Behind each side of a transplanter's liftable frame, an arm is needed that carries on from the open end of an 80 x 40 mm tubular rail, flush with its outer face, top and bottom. Measured rearward from that joint, a vertical M12 bolt of the lift bracket passes through at 130 mm and one of a tray shelf's leg at 220 mm; a leg screen is screwed to the outer face at 180 and 237 mm, and on one side a cable clamp hangs below at 188 mm. The frame's weight tips forward about another bracket bolt, 50 mm ahead of the joint, so the bolt at 130 mm holds this arm down with up to 2,770 N; it gets wet and muddy, and the yearly need is 24.

The bolt's pull bends the arm most at the joint: 2,770 N x 130 mm = 360 N m. I use a 40 x 40 x 2 mm tube. Its height matches the rail's, so top, bottom and outer face run on level and are welded. The inner wall meets the rail's open end and carries nothing there. The other three have a section modulus of about 3,100 mm³, so the root sees about 116 MPa, a little over half the yield of stainless 304.

I saw it 245 mm long, which leaves 25 mm behind the shelf bolt's centre. The two M12 bolts get 18.25 mm holes for welded sleeves that take the clamping force.

The screen and the clamp carry little, so their tapping screws go into 3.8 mm pilots in the 2 mm wall. The screen's pilots are drilled through both sides, and the arm therefore fits left or right. The clamp's pilot goes through one wall only and stays unused on one arm of each machine.

The model, in CadQuery:

```python
"""Side arm. The pilot hole in its underside serves the cable clamp on the right arm, those in its sides the screen.
Z runs rearward from the joint with the rail, and +Y points down. The places below count from a point 230 ahead of the joint."""

import cadquery as cq

GUSSET_BOLTS = (180, 360)
TUBE = 40
WALL = 2
SIDE_Y = (-294, 230)
ARM_END = 475
LEG_Y = (-66, 450)
LOOP_CLAMP_Y = 418
SCREEN_SCREWS = (410, 467)
SLEEVE_HOLE = {6: 10.25, 8: 13.25, 10: 16.25, 12: 18.25}  # for the sleeves that keep a bolt from crushing a tube
PILOT = 3.8  # for 4.8 tapping screws

length = ARM_END - SIDE_Y[1]

# Square tube along Z
bore = (
    cq.Workplane("XY")
    .rect(TUBE - 2 * WALL, TUBE - 2 * WALL)
    .extrude(length)
    .edges("|Z")
    .fillet(WALL)
)
tube = (
    cq.Workplane("XY")
    .rect(TUBE, TUBE)
    .extrude(length)
    .edges("|Z")
    .fillet(2 * WALL)
    .cut(bore)
)

sleeve_holes = (
    cq.Workplane("XZ")
    .pushPoints([(0, y - SIDE_Y[1]) for y in (GUSSET_BOLTS[1], LEG_Y[1])])
    .circle(SLEEVE_HOLE[12] / 2)
    .extrude(TUBE / 2, both=True)
)
clamp_hole = (
    cq.Workplane("XZ", origin=(0, TUBE / 2, 0))
    .center(0, LOOP_CLAMP_Y - SIDE_Y[1])
    .circle(PILOT / 2)
    .extrude(WALL)
)
screen_holes = (
    cq.Workplane("YZ")
    .pushPoints([(0, y - SIDE_Y[1]) for y in SCREEN_SCREWS])
    .circle(PILOT / 2)
    .extrude(TUBE / 2, both=True)
)

result = tube.cut(sleeve_holes).cut(clamp_hole).cut(screen_holes)
```
